- Shaves frozen mix from the wall of a freezing cylinder as the beater turns.
- Datum: the cylinder's axis. The wall's bore is 95.6 mm. The beater's rings are 73 mm outside and 12 mm wide, at a pitch of 77 mm.
- Two steel pins, 6 mm in diameter, stand out 9.1 mm from neighbouring rings, one at the middle of each ring's width. Each bay's pair stands 110° round the axis from the last bay's, so that blades can pass each other's ends.
- A silicone ring round each pin, 3.5 mm thick when free, pushes the blade outward.
- Three blades, one to each bay, must sweep the wall without a gap.
- 175 rpm, in food, at freezing temperature; lifted off and washed daily. The steel wall must not be scored.
- 180 a year.

The blade has to wear instead of the wall, which points to acetal: safe with food, tough when cold, and slippery on steel.

Between ring and wall there are 11.3 mm. The silicone rings take 2.8 mm when squeezed, which leaves them 0.7 mm to follow wear. The body above them is 6.4 mm thick and 12 mm wide. From it a raked edge reaches 5 mm forward to the wall, so ice cream caught under it presses the blade outward.

Each blade is 89 mm long, the pitch plus one ring's width, so neighbours overlap by 12 mm and no stripe stays frozen. Its two holes are 6.4 mm on 6 mm pins: the blade floats, finds the wall by itself and lifts off without tools.

The section is constant, so blades are sawn from profiled bar, and only the two holes are drilled.

The part in CadQuery (millimetres):

```python
"""Scraper."""

import math
import cadquery as cq

CYLINDER_D = 101.6
CYLINDER_WALL = 3
BARREL_R = CYLINDER_D / 2 - CYLINDER_WALL
RING = (73.025, 3, 12)
RING_Y = (131, 208, 285, 362)
SCRAPER_W = 12
SCRAPER_T = 6.4
SCRAPER_RAKE = 5
DOWEL = (6, 12)
SCRAPER_SPRING = (6, 3.5, 2.8)
SCRAPER_HOLE, SCRAPER_HOLES = DOWEL[0] + 0.4, [(0, z + RING[2] / 2) for z in (0, RING_Y[1] - RING_Y[0])]


def scraper_section():
    low, half = RING[0] / 2 + SCRAPER_SPRING[2], SCRAPER_W / 2
    edge = math.sqrt((BARREL_R - 0.03) ** 2 - (half + SCRAPER_RAKE) ** 2), half + SCRAPER_RAKE
    return [(low, -half), (low + SCRAPER_T, -half), (low + SCRAPER_T, half - 1), edge, (low, half)]


holes = (
    cq.Workplane("YZ", origin=(RING[0] / 2, 0, 0))
    .pushPoints(SCRAPER_HOLES)
    .circle(SCRAPER_HOLE / 2)
    .extrude(DOWEL[1])
)

blade = (
    cq.Workplane("XY")
    .polyline(scraper_section())
    .close()
    .extrude(RING_Y[1] - RING_Y[0] + RING[2])
    .cut(holes)
)

result = blade
```
